Needed: 600 housings a year, two for each robotic mower, to carry the axle of a driven roller outboard of its gearbox.

All lengths run outward from the gearbox's end face:

- Gearbox: flange 180 mm, with a 100 mm pilot bore 4.3 mm deep. Six M8 screws on 160 mm pass through.
- Axle: two bearings 6207 (35 x 72 x 17 mm), starting at -2 mm and at 82 mm. The outer one must fix the axle lengthwise; the inner one must be free to slide. A 43 mm collar lies between them.
- The axle enters from the gearbox's side with the inner bearing already on it.
- Seal: 50 x 80 x 8 mm, outboard of the outer bearing.
- The wheel hub's 126 mm flange turns from 124 mm outward.
- Worst load: 2 kN across the axle at 329 mm.
- Mud, wet grass and hosing.

The load, far outside both bearings, puts 2000 × (329 − 6.5) / 84 = 7.7 kN on the outer one. The housing must hold two seats in line, so it is turned from 6061-T6. At 600 a year I prefer the chips to paying for a casting tool.

A 99.96 mm pilot centres it on the gearbox, and a 12 mm flange takes six 9 mm holes. A cone leads from 112 to 94 mm diameter beyond the flange. At its thin end the bending stress is only about 8 MPa, so the seats and the seal set the wall, not strength.

Each bearing has its own seat. The outer one is pressed into 71.98 mm from outside, against a shoulder, and a circlip groove holds it. The inner one slides in 72.02 mm. Between them the bore is 64 mm, which clears the axle's collar.

The seal sits in an 80 mm bore at the mouth, where 6 mm of wall remains. The housing ends at 112 mm, 12 mm short of the turning flange. It is anodised outside the fits.

CAD program (FreeCAD, mm):

```python
"""Axle housing: z runs outward along the axle, and the gearbox's end face lies at z = 100."""

import math

import FreeCAD as App
import Part
from FreeCAD import Vector

CLEAR = {3: 3.4, 4: 4.5, 5: 5.5, 6: 6.6, 8: 9, 10: 11, 12: 13.5}  # clearance holes
Z = Vector(0, 0, 1)


def sin(degrees):
    return math.sin(math.radians(degrees))


def cos(degrees):
    return math.cos(math.radians(degrees))


FLANGE_D = 180
FLANGE_T = 12
FLANGE_PCD = 160
SPIGOT_T = 4
REDUCER_LONG = 88
AXLE_PILOT = 100
AXLE_SEAT, AXLE_HOUSING_LONG = FLANGE_T + REDUCER_LONG, 112
B6207 = (35, 72, 17)  # bore, outside, width
SEAT_6207 = B6207[1] - 0.02  # N7
FLOAT_6207 = B6207[1] + 0.02


def ring_of(pcd, count, first=0):
    return [(pcd / 2 * cos(first + 360 * k / count), pcd / 2 * sin(first + 360 * k / count)) for k in range(count)]


def drill(body, points, way, d, depth):
    """The body with holes in it."""
    return body.cut([Part.makeCylinder(d / 2, depth, Vector(*p), way) for p in points])


def chamfered(outline):
    """A turned outline (diameter, z[, chamfer]) as points (radius, 0, z)."""
    corners, out = [Vector(p[0] / 2, 0, p[1]) for p in outline], []
    for k, p in enumerate(outline):
        near = (corners[k - 1], corners[(k + 1) % len(corners)]) if len(p) > 2 else ()
        out += [corners[k] + (q - corners[k]).normalize() * p[2] for q in near] or [corners[k]]
    return out


def turned(outline):
    """A solid of revolution about z."""
    points = chamfered(outline)
    profile = Part.Face(Part.makePolygon(points + points[:1]))
    return profile.revolve(Vector(0, 0, 0), Z, 360)


AXLE_A, AXLE_B = AXLE_SEAT - 2, AXLE_SEAT + 82  # the two bearings begin here
HUB_NOSE = AXLE_B + B6207[2]
AXLE_END, AXLE_SEAL = AXLE_SEAT + AXLE_HOUSING_LONG, (50, 80, 8)
CIRCLIP_GROOVE = (75, HUB_NOSE, 2.65)  # DIN 472: diameter, z, width
AXLE_SEAL_SEAT = AXLE_END - AXLE_SEAL[2] - 0.5
AXLE_HOUSING = [(FLOAT_6207, AXLE_SEAT - SPIGOT_T, 1), (AXLE_PILOT - 0.04, AXLE_SEAT - SPIGOT_T, 0.5), (AXLE_PILOT - 0.04, AXLE_SEAT), (FLANGE_D, AXLE_SEAT, 0.5), (FLANGE_D, AXLE_SEAT + FLANGE_T, 1),
                (112, AXLE_SEAT + FLANGE_T), (94, AXLE_SEAT + FLANGE_T + 12), (92, AXLE_END, 1), (AXLE_SEAL[1], AXLE_END, 0.5), (AXLE_SEAL[1], AXLE_SEAL_SEAT), (SEAT_6207, AXLE_SEAL_SEAT, 0.5),
                (SEAT_6207, AXLE_B), (64, AXLE_B), (64, AXLE_A + B6207[2] + 1), (FLOAT_6207, AXLE_A + B6207[2] + 1)]

housing = turned(AXLE_HOUSING)
housing = drill(housing, [(0, 0, CIRCLIP_GROOVE[1])], Z, CIRCLIP_GROOVE[0], CIRCLIP_GROOVE[2])
housing = drill(housing, [(x, y, AXLE_SEAT) for x, y in ring_of(FLANGE_PCD, 6)], Z, CLEAR[8], FLANGE_T)

result = housing
Part.show(result)
```
